Bent tubes form a drone's landing legs, and their level middle stretch is bolted under the hub. Flat plates and bolt heads can't sit on a round tube, so a seat is needed above and below it at every bolt. Sizes are from the tube's axis.

- Tube: 18 mm outside, 1.5 mm wall, aluminium, horizontal.
- Bolt: M4, upright, through the tube's centre and both seats.
- Flat above (hub plate) and flat below (nut or tank mounting): each 15 mm from the axis.
- The next bolt along the tube is 29 mm away.
- The bolt must grip the tube without play.
- Hard landing: 194 N at a leg, levered between neighbouring bolts to about 830 N on one seat.
- 1,920 a year, all of one shape.

With 1,920 to make, the shape must come off a bar quickly. I mill one profile in 6061: a block 22 mm wide with a flat top and a half-round of 18 mm in its underside, 10 mm long along the tube. Then one 4.5 mm hole goes through.

Each block stops 2 mm short of the tube's axis, so a facing pair stands 4 mm apart. The bolt therefore presses both on the tube and never on each other, which takes up all play.

At 830 N the tube's skin, less the bolt hole, sees 830 / (10 x 17.5 - 16) = 5.2 MPa, so 10 mm of length is ample and leaves 19 mm free before the next pair. Above the tube 6 mm of solid metal spreads the bolt's force, and the sides thin to 2.2 mm at the open edge, where little load remains.

The model, in build123d:

```python
"""Hoop saddle. It sits on a tube that lies along x."""

from build123d import *

CLEAR = {3: 3.4, 4: 4.5, 5: 5.5, 6: 6.6}  # clearance holes of metric screws
GEAR_D = 18
SADDLE_H = 15
SADDLE_T = 10
SADDLE_W = 22
SADDLE_GAP = 4

with BuildPart() as saddle:
    with BuildSketch(Plane.YZ):
        with Locations((0, SADDLE_GAP / 2)):
            Rectangle(SADDLE_W, SADDLE_H - SADDLE_GAP / 2, align=(Align.CENTER, Align.MIN))
        Circle(GEAR_D / 2, mode=Mode.SUBTRACT)
    extrude(amount=SADDLE_T / 2, both=True)
    with Locations((0, 0, SADDLE_H)):
        Hole(CLEAR[4] / 2)

result = saddle.part
```
